We need a part that holds a motor shaft's bearing pair in its collar from below and carries the shaft seal. Heights count down from the pair's lower face.

- Bearings: the outer ring is 62 mm outside and its end face is bare down to 55 mm diameter.
- Collar: a 96 mm bore surrounds the space to 34 mm down. Its inner face, nominally level with the bearings, has four M5 threads on 40 mm radius. A shim above the pair is picked so that the outer ring stands just proud of this face and gets nipped.
- Shaft: 28 mm, with a lock nut of 45 mm diameter that reaches 12 mm down.
- Seal: bought, 28 x 40 x 7 mm.
- Underneath, screw heads on a gear turn 32 mm down, within 39.5 mm of the axis.

The shaft and rotor weigh about 9 kg and a spring adds 100 N, so some 190 N bears down on the part. Above it is the motor with purge air of at most 0.3 bar, below it gear grease. Quantity: 150 a year.

The part must press on the outer ring, leave the nut free and hold a seal true to the shaft. All of that is round, so it is turned from C45 bar and drilled.

The upper bore is 56 mm, which leaves a 3 mm wide ring under the outer race. The bore's 0.5 mm chamfer and the race's 1 mm corner leave 1.5 mm of that to bear, or 276 mm². Weight and spring press it with less than 1 N/mm², the nip with far more: at most the pull of the four screws, some 7 kN each in class 8.8, which makes 28,000/276 = 101 N/mm². C45 yields at about 300 N/mm² and the race is harder, so both bear it. The bore is 16 mm deep and clears the nut by 5.5 mm at the side and 4 mm at the end. Below it a 3 mm web with a 32 mm hole stops the seal, which is pressed into a 40 mm seat from underneath.

The 95.9 mm rim centres in the collar's bore with 0.1 mm play, so the seal sits true. The rim is 10 mm thick and takes four M5 screws; weight and spring load them with 190/4 = 48 N each. Below it the body narrows to 66 mm: that leaves a 5 mm wall round the nut and room for the screw heads beside it. At 26 mm overall, it ends 6 mm above the turning screws.

The model, in OpenSCAD:

```openscad
// Retainer.

$fn = 192;

eps = 0.01;

EDGE = 0.5;
PLAY = 0.1;
CLEAR_5 = 5.5;
SHAFT_SEAL = [28, 40, 7];  // shaft diameter, outer diameter, width
RETAINER_D = 96;
RETAINER_H = 26;
RETAINER_T = 10;
RETAINER_EDGE = 1;         // chamfers of the flange

SCREW_R = 40;
SCREW_COUNT = 4;
SCREW_FIRST = 45;

LIP_D = 32;                // bore between the seal seat and the recess
RECESS_D = 56;
RECESS_Z = -16;

module profile() {
    flange_r = (RETAINER_D - PLAY) / 2;
    body_r = 66 / 2;
    seal_r = SHAFT_SEAL[1] / 2;
    seal_z = SHAFT_SEAL[2] - RETAINER_H;
    lip_r = LIP_D / 2;
    recess_r = RECESS_D / 2;

    polygon([
        // outside, upwards
        [body_r - EDGE, -RETAINER_H],
        [body_r, -RETAINER_H + EDGE],
        [body_r, -RETAINER_T],
        [flange_r - RETAINER_EDGE, -RETAINER_T],
        [flange_r, -RETAINER_T + RETAINER_EDGE],
        [flange_r, -RETAINER_EDGE],
        [flange_r - RETAINER_EDGE, 0],
        // bore, downwards
        [recess_r + EDGE, 0],
        [recess_r, -EDGE],
        [recess_r, RECESS_Z],
        [lip_r + EDGE, RECESS_Z],
        [lip_r, RECESS_Z - EDGE],
        [lip_r, seal_z + EDGE],
        [lip_r + EDGE, seal_z],
        [seal_r, seal_z],
        [seal_r, -RETAINER_H + EDGE],
        [seal_r + EDGE, -RETAINER_H]
    ]);
}

module retainer() {
    difference() {
        rotate_extrude() profile();

        for (k = [0 : SCREW_COUNT - 1])
            rotate([0, 0, SCREW_FIRST + k * 360 / SCREW_COUNT])
                translate([SCREW_R, 0, -RETAINER_T - eps])
                    cylinder(d = CLEAR_5, h = RETAINER_T + 2 * eps);
    }
}

retainer();
```
